When a robot tool changer couples, one sprung contact joins the earth of both halves before any other electrical contact touches. This part guides that contact and its spring. Heights are from the top of the aluminium holder it is fitted to.

Neighbours:
- Holder: 14 mm thick, with an M16x1.5 thread right through.
- Plunger: head 14 mm across and 3.2 thick, on a 7.5 mm stem. Its face rests at 13.2, and its stem ends at -15, where a cable lug is screwed on and stops it on the way out.
- Spring: 9.8 mm outside, under the head, with its foot at -12.
- The other half's pin, 7 mm across, presses the plunger in by 7 mm. Leave 1 mm more before it stops.

The plunger's face should be protected from knocks but easy to reach for the pin. The part must come out with a spanner. Damp, dusty air. 300 a year.

One turned brass sleeve does the guiding, holds the spring and screws into the holder. C360 turns cleanly in small numbers and doesn't rust.

Three bores follow the plunger. The head runs in 14.2 mm, the spring in 10.3 mm and the stem in 7.8 mm, so the plunger is guided at both ends. The step between the first two bores lies 8 mm below the resting head: 7 mm of travel and the 1 mm in hand. The floor under the spring is 3 mm thick, and its underside is at -15, where the lug comes to rest.

The rim stands 0.8 mm above the plunger's face and takes the knocks, and a 0.9 mm chamfer opens the mouth.

Outside, the body is 21 mm across with two flats at 19 mm for a spanner, which leaves 2.4 mm of wall beside the head. The M16 tail ends in an undercut, so the shoulder pulls down flat on the holder. The wall there is 1.75 mm.

CAD program (build123d, mm):

```python
"""Earth socket. z = 0 lies 8 mm below the holder's top."""

import math
from collections import namedtuple
from build123d import *

Thread = namedtuple("Thread", "d pitch start end")  # an outside thread along Z, from its tip
insert_foot = -7
overtravel = 1  # what the plunger has left when coupled
earth_top = 8
earth_d = 21
earth_af = 19
earth_thread = Thread(16, 1.5, insert_foot, earth_top - 2.5)
earth_tail = [(earth_d / 2, earth_top), (6.9, earth_top), (6.9, earth_thread.end), (8, earth_thread.end), (8, insert_foot, 1)]
earth_rim, earth_sunk, earth_head_d, earth_mouth = 22, 0.8, 14, 0.9
earth_travel, earth_head, earth_stem, earth_floor, spring_bore = 7, 3.2, 7.5, -4, 10.3
earth_face, earth_room = earth_rim - earth_sunk, earth_head_d + 0.2
earth_stop = earth_face - earth_head - earth_travel - overtravel
earth_socket_profile = [(earth_room / 2, earth_rim, earth_mouth), (earth_d / 2, earth_rim, 1), *earth_tail, (earth_stem / 2 + 0.15, insert_foot),
                        (earth_stem / 2 + 0.15, earth_floor), (spring_bore / 2, earth_floor), (spring_bore / 2, earth_stop), (earth_room / 2, earth_stop)]


def chamfered(profile):
    """A turned outline with each (radius, z, chamfer) corner cut off."""
    points = []
    for k, (r, z, *size) in enumerate(profile):
        for other in (profile[k - 1], profile[(k + 1) % len(profile)]) if size else ():
            part = size[0] / math.dist((r, z), other[:2])
            points.append((r + (other[0] - r) * part, z + (other[1] - z) * part))
        if not size:
            points.append((r, z))
    return points


def turned(profile, mode=Mode.ADD):
    with BuildSketch(Plane.XZ) as half:
        Polygon(*chamfered(profile), align=None)
    revolve(half.sketch, Axis.Z, mode=mode)


def spanner_flats(across, count, low, high):
    with Locations((0, 0, low)):
        with PolarLocations(across / 2, count):
            Box(10, 40, high - low, align=(Align.MIN, Align.CENTER, Align.MIN), mode=Mode.SUBTRACT)


with BuildPart() as socket:
    turned(earth_socket_profile)
    spanner_flats(earth_af, 2, earth_top, earth_rim)

result = socket.part
```
